A solar module laminator is built as three stations in line, each 10,560 mm long. We need the member that joins the column heads along one long side of a station. Heights are from the floor, lengths from the station's middle, widths from its centreline.

- Three column heads, 140 x 140, lie at height 3,540. They stand at 0 and ±3,112.5 along, and from 1,635 to 1,775 across.
- Eight cross ties end at 1,635 across. They are 120 wide, fill heights 3,540 to 3,600, and stand at a pitch of 1,245, the outermost at ±4,357.5. Each rests 250 N on the member.
- At ±5,280 it meets the next station's member or a corner post.
- Side doors hang outside it, with their backs at 1,800.
- It carries only the ties and itself, indoors.
- We need 360 a year.

The brief describes a straight, lightly loaded member on three columns. Until the stations are joined, about 2.1 m of it hangs free beyond each outer column.

**Section.** Hollow section 160 x 60 x 4 in S235 needs only a saw cut, and it welds readily to columns and ties. The height of 60 equals that of the ties, so the roof is flush. The width of 160 covers the 140 of the column heads and ends at 1,795, which leaves 5 to the doors.

**Length.** At 10,560 it is as long as the station, so neighbouring beams meet end to end.

**Strength.** The free end bends it at the column's face with 0.13 N/mm x 2,098² / 2 + 250 N x 1,175 = 0.58 kN m. On a section modulus of about 35,500 mm³ that is 16 N/mm², so a wall of 4 is ample.

It is painted after welding.

The model, in OpenSCAD:

```openscad
// Roof beam. x runs across, y along, z up; the origin is the beam's middle, at height 3570 and 1715 from the station's centreline.

$fn = 96;

door_pitch = 720;
doors = 44;
body_l = door_pitch * doors;
stations = ["cooling", "curing", "laminating"];
station_l = body_l / len(stations);
roof_h = 60;
roof_beam_w = 160;
wall = 4;

module rounded_rectangle(width, height, radius) {
    offset(r = radius)
        square([width - 2 * radius, height - 2 * radius], center = true);
}

module tube(width, height, wall, length) {
    rotate([90, 0, 0])
        linear_extrude(height = length, center = true)
            difference() {
                rounded_rectangle(width, height, 2 * wall);
                rounded_rectangle(width - 2 * wall, height - 2 * wall, wall);
            }
}

tube(roof_beam_w, roof_h, wall, station_l);
```
